Two fingers of a tomato-picking hand cross on an upright 4 mm dowel and close sideways on a fruit of 25 to 35 mm, 88 mm ahead of it, with up to 40 N if the servo stalls. This one lies on the right; the other keeps the upper half of the 11 mm height, 13 mm wide from the dowel to 17 mm ahead of it and tapering from there to a point 34 mm ahead. A 3 mm crank pin drives it, 41.1 mm behind the dowel at both ends of the stroke and 37.5 mm in between, inside a channel 11.6 mm high whose nose is open at the side, from a radius of 16.6 mm round the dowel out to 13 mm from the middle. A glued 2 mm rubber pad touches the fruit, the stalk must stay free, and 20 hands a year work in damp air.

Ring, crossing and slotted tail in one small piece suit nylon powder printing: no mould, and no assembly. The front is an upright ring, 28 high, with an eye of 38 x 16 in which the fruit seats. From 60 mm ahead of the dowel its inner face is set back for the pad. Small ribs follow the ring's back.

At the dowel the finger keeps only the lower half, 5.35 thick and 13 wide. This lap runs on ahead and tapers into the full shank, so the section never drops at a step. The stall load bends the neck most: 40 N x 42 mm on 11 x 5.8 mm is 27 MPa, with PA12 good for over 40.

The pin's distance changes by 3.6 mm over a stroke, so the tail has a slot, 3.3 wide with 2 mm walls. A shield on the shank fills the nose's open side when the hand is shut, and its curved edge follows the dowel, so it swings clear.

The model, in FreeCAD:

```python
"""Right finger. The dowel stands at x = 100, y = 0; x runs ahead and z up, and the middle of the finger's height is z = -32."""

import math
import FreeCAD as App
import Part
from FreeCAD import Vector

HAND_HALF = 13
TOOL_X, TOOL_Z, FINGER_HALF, FINGER_T, FINGER_GAP, FINGER_PLAY = 188, -32, 5.5, 6, 0.2, 0.3
RING_LINE, RING_EYE, RIB_D = [(146, FINGER_HALF), (166, 11), (TOOL_X, 14), (206, 10.5), (214, 0)], (38, 16), 2.4
GRIP_PAD_FROM = 160
GRIP_PAD_T = 2
PIVOT = (100, 0)
PIVOT_D = 4
LAP_D = 13
LAP_REACH = 34
SHIELD_R = 17
SHIELD_END = 134
GRIP_AT = (56, 0)
GRIP_HORN_Z = -45.5
GRIP_OPEN = 120
PIN_D = 3
TAIL_WALL = 2
CRANK_PINS = {"left": dict(at=(-7.5, 0), l=18), "right": dict(at=(6.5, 0), l=12)}
UP = Vector(0, 0, 1)


def rod(d, z0, z1, at=(0, 0)):
    return Part.makeCylinder(d / 2, z1 - z0, Vector(*at, z0))


def prism(edges, height):
    """A closed outline in XY, raised to the given height."""
    return Part.Face(Part.Wire(edges)).extrude(UP * height)


def slot_edges(a, b, d):
    """The outline of a slot of width d between two end centres."""
    along = (b - a).normalize() * (d / 2)
    across = Vector(-along.y, along.x, 0)
    return [
        Part.LineSegment(a - across, b - across).toShape(),
        Part.Arc(b - across, b + along, b + across).toShape(),
        Part.LineSegment(b + across, a + across).toShape(),
        Part.Arc(a + across, a - along, a - across).toShape(),
    ]


FINGERS_Z = (TOOL_Z - FINGER_HALF, TOOL_Z + FINGER_HALF)
LAPS = {"left": (TOOL_Z + FINGER_PLAY / 2, FINGERS_Z[1]), "right": (FINGERS_Z[0], TOOL_Z - FINGER_PLAY / 2)}
CRANK_SHUT = App.Placement(Vector(*GRIP_AT, GRIP_HORN_Z), App.Rotation(UP, -GRIP_OPEN / 2))


def make_ring(height):
    """A finger's ring, seen from the side, about the tool's axis."""
    backs = []
    for side in (1, -1):
        curve = Part.BSplineCurve()
        curve.interpolate(
            Points=[Vector(u, side * v, 0) for u, v in RING_LINE],
            InitialTangent=Vector(1, 0, 0),
            FinalTangent=Vector(0, -side, 0),
        )
        backs.append(curve.toShape())
    u, v = RING_LINE[0]
    root = Part.LineSegment(Vector(u, -v, 0), Vector(u, v, 0)).toShape()
    ring = prism([backs[0], backs[1], root], height)
    ribs = []
    for back in backs:
        for k in range(6):
            at = back.valueAt(back.getParameterByLength((0.2 + 0.1 * k) * back.Length))
            ribs.append(Part.makeCylinder(RIB_D / 2, height, at))
    reach = (RING_EYE[0] - RING_EYE[1]) / 2
    eye = slot_edges(Vector(TOOL_X - 1 - reach, 0, 0), Vector(TOOL_X - 1 + reach, 0, 0), RING_EYE[1])
    return ring.multiFuse(ribs).cut(prism(eye, height)).removeSplitter()


def tail_way(name):
    """From the pivot to a finger's crank pin, with the hand shut."""
    pin = CRANK_SHUT.multVec(Vector(*CRANK_PINS[name]["at"], 0))
    return Vector(pin.x - PIVOT[0], pin.y - PIVOT[1], 0)


name = "right"
other = "left"
side = -1

x, neck, lap, way, slot = PIVOT[0], RING_LINE[0][0], LAP_D / 2, tail_way(name), PIN_D + FINGER_PLAY
near, far = sorted((way.Length, x - GRIP_AT[0] - CRANK_PINS[name]["at"][0]))
near, far, end = near - FINGER_PLAY, far + FINGER_PLAY, slot / 2 + TAIL_WALL
wedge = [Vector(u, v, 0) for u, v in ((x, -lap), (x + SHIELD_R, -lap), (x + LAP_REACH, 0), (x + SHIELD_R, lap), (x, lap))]

part = make_ring(FINGER_T - FINGER_GAP)
part.Placement = App.Placement(Vector(0, side * FINGER_GAP, TOOL_Z), App.Rotation(Vector(1, 0, 0), 90))
pad = FINGER_GAP + GRIP_PAD_T
part = part.cut(Part.makeBox(220 - GRIP_PAD_FROM, pad, 50, Vector(GRIP_PAD_FROM, -pad, -50)))

# the shank, with the shield that closes the housing's side
shank = [
    Vector(u, side * v, FINGERS_Z[0])
    for u, v in ((x, FINGER_GAP), (neck, FINGER_GAP), (neck, FINGER_T), (SHIELD_END, HAND_HALF), (x + SHIELD_R / 2, HAND_HALF))
]
shank = Part.Face(Part.makePolygon(shank + shank[:1])).extrude(UP * (2 * FINGER_HALF))
shank = shank.cut(rod(2 * SHIELD_R, *FINGERS_Z, PIVOT))

# the recess for the other finger's lap, behind the shield
recess = Part.Face(Part.makePolygon(wedge + wedge[:1])).makeOffset2D(FINGER_PLAY)
recess = recess.extrude(UP * (LAPS[other][1] - LAPS[other][0] + 2 * FINGER_PLAY))
recess.translate(UP * (LAPS[other][0] - FINGER_PLAY))
part = part.fuse(shank.cut(recess)).removeSplitter()

# the lap round the pivot, and the tail that runs back to the crank pin
turn = math.atan2(way.y, way.x)
lean = 2 * math.atan((lap - end) / far)  # from the tail's root to where its flank leaves the lap's round
tail = App.Placement(Vector(*PIVOT, 0), App.Rotation(UP, math.degrees(turn)))
boss = Part.Circle(Vector(*PIVOT, 0), UP, lap)
first = Part.ArcOfCircle(boss, math.pi / 2, turn + 1.5 * math.pi + lean)
last = Part.ArcOfCircle(boss, turn + math.pi / 2 - lean, -math.pi / 2)
corners = [tail.multVec(Vector(far, v, 0)) for v in (-end, end)]
outline = Part.makePolygon(wedge).Edges + [
    first.toShape(),
    Part.LineSegment(first.EndPoint, corners[0]).toShape(),
    Part.Arc(corners[0], tail.multVec(Vector(far + end, 0, 0)), corners[1]).toShape(),
    Part.LineSegment(corners[1], last.StartPoint).toShape(),
    last.toShape(),
]
lap_t = LAPS[name][1] - LAPS[name][0]
pin_slot = slot_edges(tail.multVec(Vector(near, 0, 0)), tail.multVec(Vector(far, 0, 0)), slot)
lever = prism(outline, lap_t).cut(prism(pin_slot, lap_t))
lever.translate(UP * LAPS[name][0])

part = part.fuse(lever).removeSplitter()
part = part.cut(rod(PIVOT_D + FINGER_PLAY, *FINGERS_Z, PIVOT))

result = part.removeSplitter()
Part.show(result)
```
